A small servo motor drives its gear train through this pinion, which must stay fixed on a 2 mm steel shaft, knurled to 2.02 mm, at up to 22,300 rpm and 8 mN m. It meshes at 9 mm centres with a 48-tooth aluminium wheel of module 0.3, 20° pressure angle and −0.4 profile shift, 1 mm thick, which runs between 1.75 and 2.75 mm above the motor's face with 0.05 mm of float down and 0.15 mm up. The motor's boss ends at 0.7 mm, its shaft at 4 mm, and a fixed roof lies at 4.3 mm, in a greased cavity 5.8 mm wide; 50,000 pinions are needed a year.

The tooth load is only 8 mN m / 1.8 mm = 4.4 N, so the fixing on the shaft matters more than tooth strength. Free-cutting brass C360 lets the knurl bite into a 2 mm reamed bore 0.02 mm tight, and needs no hardening that would close that bore.

Twelve teeth give 4:1 at the set centres. They are shifted out by 0.4 module to match the wheel. That leaves 0.54 mm between bore and tooth root; unshifted teeth would leave 0.42 mm under the same press fit.

The pinion is 3 mm long, three times the wheel's face, for grip on the shaft. Set 1 mm above the motor's face, it clears boss and roof by 0.3 mm each and covers the wheel through all its float. It is turned and reamed from bar, then hobbed right through. The bore is countersunk at both ends, so either end can go on first.

CAD program (FreeCAD, mm):

```python
"""Motor pinion. z = 0 is its end toward the motor, 1 mm above the motor's face."""

import math
import FreeCAD as App
import Part
from FreeCAD import Vector

MODULE = (0.3, 0.3, 0.4, 0.5)  # by stage
PINION_TEETH = (12, 12, 10, 10)
WHEEL_FACE = (1, 1.4, 2.6, 5)  # at stall the last two meshes bear 850 and 885 MPa at the pitch point; 7075-T6 first yields at about 900
PINION_L = (3, 3.3, 5.8, 8.3)
PRESSURE_ANGLE, SHIFT = 20, 0.4  # pinions are shifted out, wheels in
PINION_BACKLASH = 0.02
SPIGOT_D = {1: 3.9, 2: 4.4, 3: 5.5}  # each pinion's teeth are turned down to this and pressed into its wheel
PROUD = 0.1
EDGE = 0.15
HAT_WEB = 2.2
WHEEL_HUB = {1: WHEEL_FACE[0], 2: HAT_WEB, 3: WHEEL_FACE[2]}
BORE_D = 2
PINION_BORE = (BORE_D, 2.04, 2.04, 2.04)  # the steel pinions are reamed over, as their bores close up to 0.02 in hardening and 0.013 more under their wheels


def polar(r, degrees):
    return Vector(r * math.cos(math.radians(degrees)), r * math.sin(math.radians(degrees)), 0)


def section(*points):
    """A half section (r, z) to revolve about z."""
    return Part.Face(Part.makePolygon([Vector(r, 0, z) for r, z in points + points[:1]]))


def tip_d(module, teeth, shift):
    return module * (teeth + 2 + 2 * shift)


def involute_teeth(module, teeth, shift, backlash, outside_d):
    """A spur gear's outline with a tooth on +x and round roots."""
    alpha = math.radians(PRESSURE_ANGLE)
    pitch_r, pitch = module * teeth / 2, 360 / teeth
    base_r, root_r, tip_r = pitch_r * math.cos(alpha), pitch_r - module * (1.25 - shift), outside_d / 2
    form_r = math.hypot(base_r, pitch_r * math.sin(alpha) - module * (1 - shift) / math.sin(alpha))
    thickness = module * (math.pi / 2 + 2 * shift * math.tan(alpha)) - backlash

    def flank(r, tooth, side):
        roll = math.acos(base_r / r)
        half = thickness / (2 * pitch_r) + math.tan(alpha) - alpha - math.tan(roll) + roll
        return polar(r, tooth * pitch + side * math.degrees(half))

    radii = (form_r, (form_r + tip_r) / 2, tip_r)
    arcs = []
    for k in range(teeth):
        arcs += [
            Part.Arc(*(flank(r, k, -1) for r in radii)),
            Part.Arc(flank(tip_r, k, -1), polar(tip_r, k * pitch), flank(tip_r, k, 1)),
            Part.Arc(*(flank(r, k, 1) for r in radii[::-1])),
            Part.Arc(flank(form_r, k, 1), polar(root_r, (k + 0.5) * pitch), flank(form_r, (k + 1) % teeth, -1)),
        ]
    return Part.Face(Part.Wire([arc.toShape() for arc in arcs]))


def pinion_d(stage):
    return tip_d(MODULE[stage], PINION_TEETH[stage], SHIFT)


def pinion_profile(stage):
    """A pinion's turned outside (r, z), from the end that goes into its wheel."""
    r, length = pinion_d(stage) / 2, PINION_L[stage]
    if stage == 0:
        return [(r - EDGE, 0), (r, EDGE), (r, length - EDGE), (r - EDGE, length)]
    spigot_r, shoulder = SPIGOT_D[stage] / 2, WHEEL_HUB[stage] + PROUD
    return [(spigot_r - EDGE, 0), (spigot_r, EDGE), (spigot_r, shoulder), (r, shoulder), (r, length - EDGE), (r - EDGE, length)]


def reamed_bore(d, length):
    """The bore of a pinion or bush (r, z), downward, countersunk at both ends."""
    r = d / 2
    return [(r + PROUD, length), (r, length - PROUD), (r, PROUD), (r + PROUD, 0)]


stage = 0

blank = section(*pinion_profile(stage), *reamed_bore(PINION_BORE[stage], PINION_L[stage]))
blank.rotate(Vector(0, 0, 0), Vector(0, 0, 1), 180 / PINION_TEETH[stage])  # puts the seam in a gap between teeth
blank = blank.revolve(Vector(0, 0, 0), Vector(0, 0, 1), 360)
teeth = involute_teeth(MODULE[stage], PINION_TEETH[stage], SHIFT, PINION_BACKLASH, pinion_d(stage) + 0.02)

result = blank.common(teeth.extrude(Vector(0, 0, PINION_L[stage])))
Part.show(result)
```
